This panel closes the upper front of a laboratory chiller and carries its controls. Positions in mm: x from the centre line, z from the top of the frame's shelf.

- Side panels end at x = ±273. Posts start at ±270, 17 behind the face; the shelf's edge is 20 behind it, and its two 4.5 holes for this panel's screws are 31 behind it, at x = ±230.
- Deck: skirt from z 500 up, plate at 514.8, screws at (±224, 506.5).
- Grille's tabs, from below, 30 x 1.2: x = ±180, 13.8 to 15 deep.
- Gauge, 68 across, three screws on a 78 circle, one on top: (-172, 402). Lamp, 22: (-99, 456).
- Display pane, 76 x 57: (-12, 406).
- Keys 18 x 14: (-34.5, 356.5), (13.5, 356.5), (-10.5, 368), (-10.5, 345). Keys 25 x 14: (41.5, 402), (41.5, 378.5).
- The controller board, 10 behind the face, has holes at (±28, 297), (±51, 357), (±51, 449). A glued foil, 120 x 213 round (0, 366.5), seals it.
- No shelf fixing may show. Ethanol splashes. 500 a year.

Most of this part is holes at exact places, so it is laser-cut from 1.2 mm steel DC01, folded and powder-coated against splashes.

It is 544 mm wide, which leaves a 1 mm seam to each side panel. The side edges fold back 15 mm for stiffness and stop 2 mm before the posts. The top edge stays plain, because the deck's skirt covers it and is screwed into two M4 clinch nuts there.

The bottom folds back 45 mm and lies on the shelf, whose edge is 20 mm behind the face. Two more clinch nuts sit 31 mm back, so the screws come up from under the shelf and stay out of sight. In front of the shelf's edge, two slots of 31 x 1.8 mm take the grille's tabs.

Key openings clear the keys by at least 0.5 mm, and the pane's opening clears the pane by 0.3. Six 4.2 mm holes take pressed-in standoffs for the board. All of these lie under the foil, which seals them.

The model, in build123d:

```python
"""Front panel: x along the face, y up from the floor, z out from the face.
The shelf's top, where the brief's z starts, is at y = 655."""

from math import cos, radians, sin
from build123d import *

HALF_W, BEVEL, POST_FACE, SEAM = 315, 22, 20, 1
HALF_D = 365
SHEET = 1.2
BASE_T = 3
Z_SEAM = 655
Z_BAND = 1155
Z_TOP = 1171
Z_PANEL = Z_TOP - 2 * SHEET
PANEL_X = HALF_W - BEVEL - POST_FACE - SEAM
RETURN, FOOT = 15, 45  # depths of the folded edges: sides, bottom
TAB_X = 180
TAB_W = 30
M3_CLEAR = 3.4
M4_CLINCH = 5.4
Z_DECK_SCREW = Z_BAND + 6.5
DECK_SCREW_X = 224
FOOT_SCREW_X = 230
FOOT_SCREW_Y = 334
GAUGE, GAUGE_D, GAUGE_PCD = (-172, 1057), 68, 78
LAMP = (-99, 1111)
LAMP_HOLE = 22.3
DISPLAY, DISPLAY_SIZE = (-12, 1061), (71, 52)
ARROWS, RED_KEY, BLUE_KEY = (-10.5, 1011.5), (18, 14), (25, 14)
RED_KEYS = [(ARROWS[0] + x, ARROWS[1] + z) for x, z in ((-24, 0), (0, 11.5), (0, -11.5), (24, 0))]
BLUE_KEYS = [(41.5, 1057), (41.5, 1033.5)]
KEYS = {**dict.fromkeys(RED_KEYS, RED_KEY), **dict.fromkeys(BLUE_KEYS, BLUE_KEY)}
KEY_PLAY = 0.5
PANE_LAP = 2.5
BOARD_POSTS = [(s * x, z) for x, z in ((28, 952), (51, 1012), (51, 1104)) for s in (-1, 1)]
X, Y, Z = Vector(1, 0, 0), Vector(0, 1, 0), Vector(0, 0, 1)
BOTH = (-1, 1)


def at(point, z=Z, x=None):
    """The place at a point whose z axis looks along z."""
    return Plane(point, x_dir=x or (Y if abs(Vector(z).X) > 0.9 else X), z_dir=z).location


def polar(r, angle, z=0):
    return Vector(r * cos(radians(angle)), r * sin(radians(angle)), z)


DECK_SCREWS = [(s * DECK_SCREW_X, Z_DECK_SCREW) for s in BOTH]
GAUGE_SCREWS = [tuple(Vector(GAUGE) + polar(GAUGE_PCD / 2, a))[:2] for a in (90, 210, 330)]


def flange(a, b, t, *outside):
    """The sheet bent down from the edge a-b of a plate under z = 0, with an inside radius of t.
    outside: the corners of its outer face, as (out from the edge, down)."""
    along = Vector(b) - Vector(a)
    with BuildPart() as part:
        with BuildSketch(Plane(a, x_dir=along.cross(Z), z_dir=-along)):
            with BuildLine():
                FilletPolyline((-t, 0), *[(u, -v) for u, v in outside], radius=2 * t)
                offset(amount=t, side=Side.RIGHT)
            make_face()
            split(bisect_by=Plane.YZ)
        extrude(amount=-along.length)
    return part.part


def rims(outline, t, depths):
    """Square flanges on the edges of an anticlockwise outline, by their depths; 0 leaves an edge plain."""
    return [flange(a, b, t, (2 * t, 0), (2 * t, depth)) for a, b, depth in zip(outline, outline[1:] + outline[:1], depths) if depth]


def pierced(outline, cutouts, t):
    """A plate under z = 0 with its cut-outs."""
    return Solid.extrude(Face(Wire.make_polygon(outline), [face.outer_wire() for face in cutouts]), -Z * t)


def drill(places, d, depth=None):
    """Holes in the part that is being built."""
    with Locations(*places):
        Cylinder(d / 2, 2 * (depth or 2 * BASE_T), mode=Mode.SUBTRACT)


def discs(points, d):
    return [Face(Wire.make_circle(d / 2, Plane(point))) for point in points]


def oblong(point, size, r, more=0):
    with BuildSketch() as outline:
        with Locations(point):
            RectangleRounded(size[0] + 2 * more, size[1] + 2 * more, r)
    return outline.face()


def upper_panel(cutouts):
    """Its foot is screwed to the frame's shelf and takes the grille's tabs."""
    half, low = PANEL_X - 2 * SHEET, Z_SEAM + 2 * SHEET
    outline = [(-half, low), (half, low), (half, Z_PANEL), (-half, Z_PANEL)]
    with BuildPart() as part:
        add(pierced(outline, cutouts + discs(DECK_SCREWS, M4_CLINCH), SHEET))
        add(rims(outline, SHEET, [FOOT, RETURN, 0, RETURN]))
        drill([at((s * FOOT_SCREW_X, Z_SEAM, FOOT_SCREW_Y - HALF_D), Y) for s in BOTH], M4_CLINCH)
        with Locations(*[(s * TAB_X, Z_SEAM, SHEET / 2 - RETURN) for s in BOTH]):
            Box(TAB_W + 1, 4 * SHEET, SHEET + 0.6, mode=Mode.SUBTRACT)
    return part.part


windows = [oblong(DISPLAY, DISPLAY_SIZE, 1, PANE_LAP + 0.3)] + [oblong(key, size, 0.5, KEY_PLAY) for key, size in KEYS.items()]

result = upper_panel(windows + discs([GAUGE], GAUGE_D + 0.5) + discs(GAUGE_SCREWS, M3_CLEAR) + discs([LAMP], LAMP_HOLE) + discs(BOARD_POSTS, 4.2))
```
